A manipulator's head hangs on two links and carries the outer arm. This is its side plate, two per head, so 80 a year.

Take the upper link pin as datum, with distances forward and up. Both link pins are 60 mm across; the lower one is at (0, -315). A cap of 100 mm covers each pin's end. The plates stand with their inner faces 356 mm apart. A 20 mm cross wall is welded between them, from 130 to 150 forward and from -210 to 170 high. It brings in the arm's load.

A brake bridge bolts to the outside with M16 screws at (88, 120) and (-24, 120), through 13.5 mm of its own parts. A sheet casing is held at (171, 150) and (171, -168) with M6 screws. A brake disc turns above, 229 up.

With the arm square to the links, one plate takes about 40 kN at its upper pin.

Each plate links two pins to the cross wall, so its outline simply wraps those three. I laser cut it from 20 mm S355.

At 40 kN the pin bears on 60 x 20 mm with 33 MPa. The bridge's screws settle the thickness. An M16 x 30 screw that passes 13.5 mm of bridge has 16.5 mm left, and a 20 mm plate takes all of it, a full diameter of thread.

Round the lower pin the plate has a radius of 98 mm, which gives the 100 mm cap a broad seat. The top ends at 180 mm, 49 mm under the brake disc. The front edge lies at 186 mm, so 36 mm stands ahead of the wall for the casing's two 6.6 mm holes.

Both pin holes are bored in line through the pair after welding. Heat can then no longer pull them apart.

The model, in CadQuery:

```python
"""Head plate."""

import math
import cadquery as cq

PIVOT_GAP = 315
CLEAR = {5: 5.5, 6: 6.6, 8: 9, 10: 11, 12: 13.5, 14: 15.5, 16: 17.5, 20: 22, 24: 26}  # ISO 273, medium
LINK_BEARING = (60, 110, 29.75, 28, 24)  # 32212
PIN_D = LINK_BEARING[0]
HEAD_T, HEAD_FRONT, HEAD_BACK, HEAD_TOP, HEAD_CHIN = 20, 186, 98, 180, -180
CASING_SCREWS = [(171, -168), (171, 150)]
BRIDGE_SCREWS = [(88, 120), (-24, 120)]


def tangent(point, centre, r, side):
    """Where a line from the point touches the circle; side 1 leaves the circle on its left."""
    a = math.atan2(point[1] - centre[1], point[0] - centre[0]) + side * math.acos(r / math.dist(point, centre))
    return centre[0] + r * math.cos(a), centre[1] + r * math.sin(a)


start = tangent((-HEAD_BACK, 70), (0, -PIVOT_GAP), HEAD_BACK, 1)
end = tangent((HEAD_FRONT, HEAD_CHIN), (0, -PIVOT_GAP), HEAD_BACK, -1)

result = (
    cq.Workplane("XY")
    .moveTo(HEAD_FRONT, HEAD_CHIN)
    .lineTo(HEAD_FRONT, HEAD_TOP)
    .lineTo(-50, HEAD_TOP)
    .lineTo(-HEAD_BACK, 70)
    .lineTo(*start)
    .threePointArc((0, -PIVOT_GAP - HEAD_BACK), end)
    .close()
    .extrude(HEAD_T)
    .edges("|Z")
    .filter(lambda e: e.Center().y > 0)
    .fillet(30)
    .faces(">Z")
    .workplane(origin=(0, 0, 0))
    .pushPoints([(0, 0), (0, -PIVOT_GAP)])
    .hole(PIN_D)
    .pushPoints(BRIDGE_SCREWS)
    .hole(16)
    .pushPoints(CASING_SCREWS)
    .hole(CLEAR[6])
)
```
